This wheel takes the drive from a servo's motor and passes it to the pinion on its own axis. Heights are from the gear deck.

The motor's brass pinion has 9 teeth, module 0.3, 20 degrees, profile shift +0.5, and lies 8.1 mm away, from 0.1 to 1.4 mm high. We want a ratio of 5. The pinion to be carried has a toothed stub, 1.0 mm long: 13 teeth, module 0.3, shift +0.5, turned to 4.42 mm over the tips, with a 0.3 mm lead-in at its lower end. Its full teeth start above the stub. A flange at 0.2 mm supports the gear from below. The next wheel passes over at 1.43 mm, and the walls allow a radius of 7.1 mm.

Tooth load is 16 N at stall and torque about 0.1 N m; speed reaches 5,700 rpm, greased. Grams count. 3,000 a year.

With only 16 N on a tooth, this wheel doesn't need hardened steel. Aluminium 7075-T6 saves about 0.6 g over steel and skips the furnace and the grinding after it. The price is flank wear against the brass at stall, which has to be tested.

Five times 9 gives 45 teeth. The centre distance is the standard one, so the shift is -0.5 to match the pinion's +0.5, and the wheel comes to 13.8 mm across, 0.2 mm inside the wall. The face is 1.0 mm, equal to the stub, and leaves 0.2 mm under the next wheel.

I turn the blank, broach the hole and hob the teeth. The hole follows the 13-tooth stub, 4.4 mm at its largest, so the stub's tips press in by 0.02 mm and the teeth carry the torque. The stub goes in from above, and its own lead-in starts the press. The small chamfer on the wheel's upper face is 4.3 mm wide, so it only breaks the ends of the hole's teeth.

The model, in CadQuery:

```python
"""First wheel. Its lower face is z = 0, which lies 0.23 mm above the gear deck."""

import math
import cadquery as cq


class Gear:
    def __init__(self, module, teeth, shift, topped=0):
        self.module, self.teeth, self.shift, self.topped = module, teeth, shift, topped


EDGE = 0.2  # chamfer on the upper ends of the hole's teeth
FIRST_WHEEL = Gear(0.3, 45, -0.5)
FIRST_PINION = Gear(0.3, 13, 0.5, 0.1)
SECOND_PINION = Gear(0.3, 11, 0.4, 0.1)
THIRD_PINION = Gear(0.5, 11, 0.4, 0.1)
PRESSURE_ANGLE, BACKLASH = 20, 0.015
STUB = {FIRST_PINION: (3.9, 4.4), SECOND_PINION: (3.2, 3.7), THIRD_PINION: (5.1, 5.9)}  # least and largest diameter of the hole
FIRST_FACE = 1


def polar(r, degrees):
    return cq.Vector(r * math.cos(math.radians(degrees)), r * math.sin(math.radians(degrees)), 0)


def tip_d(gear):
    return gear.module * (gear.teeth + 2 + 2 * gear.shift - 2 * gear.topped)


def root_d(gear):
    return gear.module * (gear.teeth - 2.5 + 2 * gear.shift)


def half_tooth(gear, r, backlash):
    """Half the angle that an involute tooth fills at radius r, in degrees."""
    alpha, pitch_r = math.radians(PRESSURE_ANGLE), gear.module * gear.teeth / 2
    thickness = gear.module * (math.pi / 2 + 2 * gear.shift * math.tan(alpha)) - backlash
    roll = math.acos(min(pitch_r * math.cos(alpha) / r, 1))
    return math.degrees(thickness / (2 * pitch_r) + math.tan(alpha) - alpha - math.tan(roll) + roll)


def toothed(gear, hole=False):
    """A gear's outline with a tooth on +x; or the hole in a wheel that takes this pinion's stub."""
    pitch = 360 / gear.teeth
    inner, outer = (d / 2 for d in (STUB[gear] if hole else (root_d(gear), tip_d(gear))))
    start = inner if hole else inner + 0.4 * gear.module
    flank = [(r, half_tooth(gear, r, 0 if hole else BACKLASH)) for r in (start + (outer - start) * k / 4 for k in range(5))]
    foot = flank[0][1] if hole else pitch / 2 - 0.06 * pitch
    edges = [cq.Edge.makeThreePointArc(*(polar(outer, k * flank[-1][1]) for k in (-1, 0, 1))),
             cq.Edge.makeThreePointArc(*(polar(inner, a) for a in (foot, pitch / 2, pitch - foot)))]
    for side in (-1, 1):
        edges.append(cq.Edge.makeSpline([polar(r, side * a) for r, a in flank]))
        if not hole:
            edges.append(cq.Edge.makeTangentArc(polar(inner, side * foot), polar(1, side * (foot - 90)), polar(start, side * flank[0][1])))
    return cq.Wire.assembleEdges(
        [edge.rotate(cq.Vector(0, 0, 0), cq.Vector(0, 0, 1), k * pitch) for k in range(gear.teeth) for edge in edges]
    )


def countersink(d, size):
    """The cone, from z = 0 downward, that breaks the edge of a hole of that diameter."""
    r = d / 2 + size
    return cq.Workplane(obj=cq.Solid.makeCone(0, r, r, pnt=cq.Vector(0, 0, -r)))


gear = FIRST_WHEEL
face = FIRST_FACE
pinion_gear = FIRST_PINION

result = (
    cq.Workplane("XY")
    .newObject([toothed(gear), toothed(pinion_gear, hole=True)])
    .toPending()
    .extrude(face)
    .cut(countersink(STUB[pinion_gear][0], EDGE).translate((0, 0, face)))
)
```
